A boat's cabin door has a welded frame and needs a panel to fill it, 30 a year. Measured from the door's centre, the frame's inner edges enclose 570 by 1,130 mm; the panel lies on the frame's cabin side and must pass a doorway of 600 by 1,160 mm. Two louvres with cut-outs of 400 by 100 mm sit on the centreline, 350 mm below and 480 mm above centre. A lock with a 20 mm barrel is 262 mm toward the closing side at mid-height, with M5 screws 22 mm above and below. A pull handle has M5 screws 220 mm toward the same side, 156 and 284 mm up. Rain, sun, the pull on lock and handle, and a shoulder now and then are its loads.

Rain on one side and damp air on the other would swell plywood, so I use 3 mm phenolic laminate, about 2.5 kg. The frame gives the stiffness; the panel only has to close it and to carry the lock and the handle.

Its size, 594 by 1,154 mm, follows from two limits. It laps the frame by 12 mm all round, enough for one unbroken bead of adhesive, and it clears the doorway by 3 mm on each side. The outer corners have a 5 mm radius.

A router cuts outline and louvre openings in one clamping. The openings have 6 mm corners, which suit the cutter and do not start cracks. The lock gets a 21 mm hole, and the four M5 screws get 5.5 mm holes, so a bought lock or handle that is slightly off still fits.

CAD program (CadQuery, mm):

```python
"""Door panel.

X points to the closing side and Y up; the door's centre is at Y = 200 (DOOR_V), and the cabin face at Z = 0.
"""

import cadquery as cq

SIDES = (1, -1)  # the two signs of a pair; here, above and below
CLEAR = {3: 3.4, 4: 4.5, 5: 5.5, 6: 6.6, 8: 9, 10: 10.5}  # clearance holes by screw size
LATCH_PITCH = 44
DOOR_W = 600
DOOR_H = 1160
DOOR_V = 200
DOOR_PANEL_T = 3
LOCK_U = 262
LOCK_D = 21
PULL_AT = (220, DOOR_V + 220)
PULL_PITCH = 128
DOOR_VENT, DOOR_VENT_R, DOOR_VENT_VS = (400, 100), 6, (-150, 680)  # air comes in low and leaves high

PULL_SCREWS = [(PULL_AT[0], PULL_AT[1] + k * PULL_PITCH / 2) for k in SIDES]
LOCK_SCREWS = [(LOCK_U, DOOR_V + k * LATCH_PITCH / 2) for k in SIDES]

vents = (
    cq.Workplane("XY")
    .pushPoints([(0, v) for v in DOOR_VENT_VS])
    .box(*DOOR_VENT, DOOR_PANEL_T, centered=(True, True, False))
    .edges("|Z")
    .fillet(DOOR_VENT_R)
)

panel = (
    cq.Workplane("XY")
    .center(0, DOOR_V)
    .box(DOOR_W - 6, DOOR_H - 6, DOOR_PANEL_T, centered=(True, True, False))
    .edges("|Z")
    .fillet(5)
    .cut(vents)
    .faces(">Z")
    .workplane(origin=(0, 0, 0))
    .pushPoints([(LOCK_U, DOOR_V)])
    .hole(LOCK_D)
    .pushPoints(LOCK_SCREWS + PULL_SCREWS)
    .hole(CLEAR[5])
)

result = panel
```
